Wearer-side half of the right hip drive's casing. Origin: hip axis in the leg's plane; X forward, Y up, Z outward.

- You end at a metal plate at Z 64. M3 cap screws go from your side through it at X −58, Y ±47 and X −166, Y ±38.
- The outer half is 118 high, round about the axis in front, and ends at X −194. From X −183 to −108 its underside is thickened to a flat at Y −63. Its rim is 0.85 thick, and 4.85 at that flat, over the first 3.3 from Z 64.
- The gear housing, 86 across with a lug 46 wide to X −86, passes through your face up to Z 30.
- The motor, 80 across at X −130, reaches in to Z 28 and needs air.
- A fixed arm ends at Z 19, and a guard plate screwed to it at Z 22.
- Ahead of X −14 and below Z 50, the moving leg needs all beyond radius 50.
- Latches: M3 at X −84, Z 56, Y ±59.
- An air hood, 36 × 24, is glued on at X −129, Y −63, Z 48, over three inlets 8 apart.

Rain and knocks. 60 a year.

Sixty a year and a shape full of bosses and slots call for PA12 printed from powder, then smoothed and painted. No mould has to be made.

The wall is 2 mm. The face lies at Z 23, 1 mm off the guard plate, and its inside is 3 mm from the motor. In front I draw the shell in to a radius of 49 up to Z 50, and let it widen again by Z 62 for the leg's sweep. The opening leaves 0.4 mm round the gear housing and 0.6 mm at its lug.

Four 10 mm bosses reach the metal plate, with 4 mm of nylon under each screw head. Two blocks inside take threaded inserts for the latches. At the seam a lip 3 mm high and 0.85 mm thick stands inside the outer half's rim with 0.3 mm of play, so water has no straight way in.

Air enters by three 4 × 16 mm slots in a thickened flat underneath, and leaves by three 3 × 40 mm louvres in the face.

CAD program (CadQuery, mm):

```python
"""Hip inner cover right."""

import cadquery as cq

CLEAR = {3: 3.4, 4: 4.5, 5: 5.5, 6: 6.6, 8: 9}
COUNTERBORE = {3: 6.5, 4: 8, 5: 9.5, 6: 11}
INSERT = {3: 4, 4: 6}  # length by thread
WALL, PRINT_GAP, LIP = 2, 0.3, 3
LUG_Z = 30
CARRIER_Z = 64
HOUSING_D, LUG_REACH, LUG_W = 86, 86, 46
COVER_IN, COVER_IN_R = 23, 5
HIP_R, HIP_REAR = 59, -194
NOSE_X, NOSE_R, NOSE_Z = -14, 49, (50, 62)  # the inner cover is drawn in for the adjuster of a spread and turned leg
HIP_CHIN, CHIN_Z = [(-196, -52, 3), (-186, -63, 6), (-104, -63, 12), (-92, -55), (-130, -55), (-140, -43), (-192, -43, 3)], 30
HIP_COVER_SCREWS = [(x, s * y) for x, y in ((-58, 47), (-166, 38)) for s in (-1, 1)]
LATCH_X = -84
LATCH_SCREW_Z = 56
HOOD_Z = (36, 60)
VENT_X = (-137, -129, -121)
HIP_LOUVRES = (-164, -157, -150)
LOUVRE = (40, 3)
FAR = 400


def prism(corners, start, end):
    """A prism between two levels on corners (x, y) or (x, y, radius)."""
    body = (
        cq.Workplane("XY", origin=(0, 0, start))
        .polyline([c[:2] for c in corners])
        .close()
        .extrude(end - start)
    )
    for x, y, r in [c for c in corners if len(c) == 3]:
        corner = cq.selectors.NearestToPointSelector((x, y, (start + end) / 2))
        body = body.edges("|Z").edges(corner).fillet(r)
    return body


def discs(spots, d, end):
    return cq.Workplane("XY").pushPoints(spots).circle(d / 2).extrude(end)


def hip_skin(inset, top):
    """The cover's form, moved inwards and cut off level at the top."""
    rear, r, bottom = HIP_REAR + inset, HIP_R - inset, COVER_IN + inset
    length = FAR - HIP_R
    relief = (
        cq.Workplane("XZ")
        .polyline([
            (NOSE_R - inset, 0),
            (FAR, 0),
            (FAR, NOSE_Z[1] + inset / 2),
            (r + 0.5, NOSE_Z[1] + inset / 2),
            (NOSE_R - inset, NOSE_Z[0] + inset / 2),
        ])
        .close()
        .revolve(360, (0, 0, 0), (0, 1, 0))
        .intersect(prism([
            (NOSE_X - inset, -2 * HIP_R),
            (2 * HIP_R, -2 * HIP_R),
            (2 * HIP_R, 2 * HIP_R),
            (NOSE_X - inset, 2 * HIP_R),
        ], -FAR, FAR))
    )
    rear_trim = prism([
        (rear, -r + 11, 6),
        (rear + 24, -r - 11),
        (FAR, -r - 11),
        (FAR, r + 11),
        (rear + 24, r + 11),
        (rear, r - 11, 6),
    ], 0, FAR)
    return (
        cq.Workplane("XY", origin=(0, 0, bottom))
        .center(-length / 2, 0)
        .slot2D(length + 2 * r, 2 * r)
        .extrude(top - bottom)
        .faces("<Z")
        .edges()
        .fillet(COVER_IN_R - inset)
        .intersect(rear_trim)
        .cut(relief)
    )


def half_shell():
    """One side of a cover with its lapped seam; bosses stand inside it, the chin outside."""
    latch_bosses = (
        cq.Workplane("XY")
        .pushPoints([(LATCH_X, s * HIP_R) for s in (-1, 1)])
        .rect(10, 18)
        .extrude(LATCH_SCREW_Z + 5)
    )
    room = (
        hip_skin(WALL, CARRIER_Z + 2 * LIP)
        .cut(discs(HIP_COVER_SCREWS, 10, CARRIER_Z))
        .cut(latch_bosses)
    )
    lap = hip_skin((WALL + PRINT_GAP) / 2, CARRIER_Z + LIP).intersect(
        cq.Workplane("XY", origin=(0, 0, CARRIER_Z)).rect(2 * FAR, 2 * FAR).extrude(LIP)
    )
    chin = prism(HIP_CHIN, CHIN_Z, CARRIER_Z).faces("<Z").edges().fillet(2)
    return hip_skin(0, CARRIER_Z).union(chin).union(lap).cut(room)


def make_hip_inner_cover_right():
    p = half_shell()

    # housing opening
    half = LUG_W / 2 + 0.6
    p = p.cut(discs([(0, 0)], HOUSING_D + 0.8, LUG_Z))
    p = p.cut(prism([
        (-LUG_REACH - 0.6, -half, 7),
        (-43, -half),
        (-30, -half - 7),
        (-30, half + 7),
        (-43, half),
        (-LUG_REACH - 0.6, half, 7),
    ], 0, LUG_Z))

    # cover screws, counterbored from below
    p = p.cut(discs(HIP_COVER_SCREWS, CLEAR[3], FAR))
    p = p.cut(discs(HIP_COVER_SCREWS, COUNTERBORE[3], CARRIER_Z - 4))

    # latch inserts
    for s in (-1, 1):
        p = p.cut(
            cq.Workplane("XZ", origin=(LATCH_X, s * HIP_R, LATCH_SCREW_Z))
            .circle((3 + 1) / 2)
            .extrude(s * (INSERT[3] + 2))
        )

    # vents
    p = p.cut(
        cq.Workplane("XZ", origin=(0, -HIP_R + 2 * WALL, 0))
        .pushPoints([(x, sum(HOOD_Z) / 2) for x in VENT_X])
        .slot2D(HOOD_Z[1] - HOOD_Z[0] - 12 + 4, 4, 90)
        .extrude(FAR)
    )

    # louvres
    for x in HIP_LOUVRES:
        p = p.cut(
            cq.Workplane("XY")
            .center(x, 0)
            .rect(LOUVRE[1], LOUVRE[0])
            .extrude(LUG_Z)
            .edges("|Z")
            .fillet(1)
        )
    return p


result = make_hip_inner_cover_right()
```
